The hatch of a small survey boat is a 3 mm ASA shell that needs stiffening lengthwise, by two pieces 40 mm either side of the centreline. That is 80 a year.

With x aft of amidships and z above the ground, the hatch's inner face runs 5 mm outside a line through (-338, 420), (-273, 496), (190, 482), (242, 458) and (395, 382). Its three inner corners are rounded at 45, 110 and 900.

The hatch drops over a coaming whose inner faces stand at x -272.9 and 278.9, with the rim at z 494 forward and 442 aft. A rubber latch at the stern pulls the hatch aft with 50 N, and these two pieces must pass that into the coaming. Cross ribs run beneath at x -135, -15 and 105, their tops at z 461 to 464. The hatch is lifted off by hand, in damp and heat.

ASA again, so that it bonds to the hatch and swells with it in the heat. It is routed from 6 mm sheet, which gives the curved top edge without a mould. A laser would melt the edge and drive hydrogen cyanide out of the ASA.

The top edge copies the hatch's inner line for a full-length bond. The depth is 22 mm: at x 105 that leaves 7 mm over the cross rib.

The ends do the locating. The spine runs from x -271.9 to 278.8, so it has 0.1 mm to the coaming aft and 1 mm forward. The latch closes the aft gap and each spine bears there with 25 N, while the loose end forward lets the hatch drop in. The aft end reaches 15 mm below the rim, and the upper 9 mm of that is flat and bears. Both lower corners are rounded at 6 mm to lead the hatch in.

The part in CadQuery (millimetres):

```python
"""Hatch spine. Its top edge follows the hatch along the centreline.
Drawn lying flat: x runs aft from amidships, y is the height above the ground, z the thickness"""

import math
import cadquery as cq

GLUE = 0.1
LIP_Z = 343
LEDGE_Z = 410
NOSE_X, NOSE_SLOPE = -400, 51
STERN_DECK_X, STERN_DECK_Z = 395, 382
AFT_FACE_SLOPE = 26.5
SEAL_GAP = 5
HATCH_PLAN = [(-299, 108, 25), (-200, 207, 30), (180, 207, 40), (248, 138, 40), (305, 100, 30)]  # x, y, corner radius less HATCH_RIM
HATCH_RIM = 20  # deck that lies under the hatch's edge


def tan(degrees):
    return math.tan(math.radians(degrees))


def on(facet, x):
    """The point of a facet above x."""
    facet_x, facet_z, rise = facet
    return x, facet_z + rise * (x - facet_x)


# flats of the deck: a point x, z and the rise per mm along x
NOSE = (NOSE_X, LIP_Z, tan(NOSE_SLOPE))
CROWN = (-200, 494, -0.03)
AFT_FACE = (STERN_DECK_X, STERN_DECK_Z, -tan(AFT_FACE_SLOPE))

COAMING_THICK = 6
COAMING_PLAY = 0.5
COAMING_IN = HATCH_RIM + GLUE + COAMING_THICK  # its inner face, from the hatch's edge
RIB_THICK = 6
RIB_LEAD = 6
SPINE_DEEP = 22
SPINE_BENDS = (45, 110, 900)
SPINE_X = (HATCH_PLAN[0][0] + COAMING_IN + 2 * COAMING_PLAY, HATCH_PLAN[-1][0] - COAMING_IN - 0.1)

corners = [on(NOSE, -338), on(CROWN, -273), on(CROWN, 190), on(AFT_FACE, 242), on(AFT_FACE, STERN_DECK_X)]
outline = cq.Wire.makePolygon([cq.Vector(x, z, 0) for x, z in corners[::-1]], close=True)
for corner, radius in zip(corners[1:], SPINE_BENDS):
    bend = min(outline.Vertices(), key=lambda v: math.dist(v.toTuple()[:2], corner))
    outline = outline.fillet2D(radius, [bend])

section = cq.Workplane("XY").newObject([outline]).toPending().offset2D(SEAL_GAP).extrude(RIB_THICK)
span = (
    cq.Workplane("XY")
    .box(SPINE_X[1] - SPINE_X[0], 100, RIB_THICK, centered=False)
    .translate((SPINE_X[0], LEDGE_Z, 0))
)
spine = section.cut(section.translate((0, -SPINE_DEEP, 0))).intersect(span)
leads = [spine.edges("|Z").edges(end).edges("<Y").val() for end in ("<X", ">X")]
spine = spine.newObject(leads).fillet(RIB_LEAD)

result = spine
```
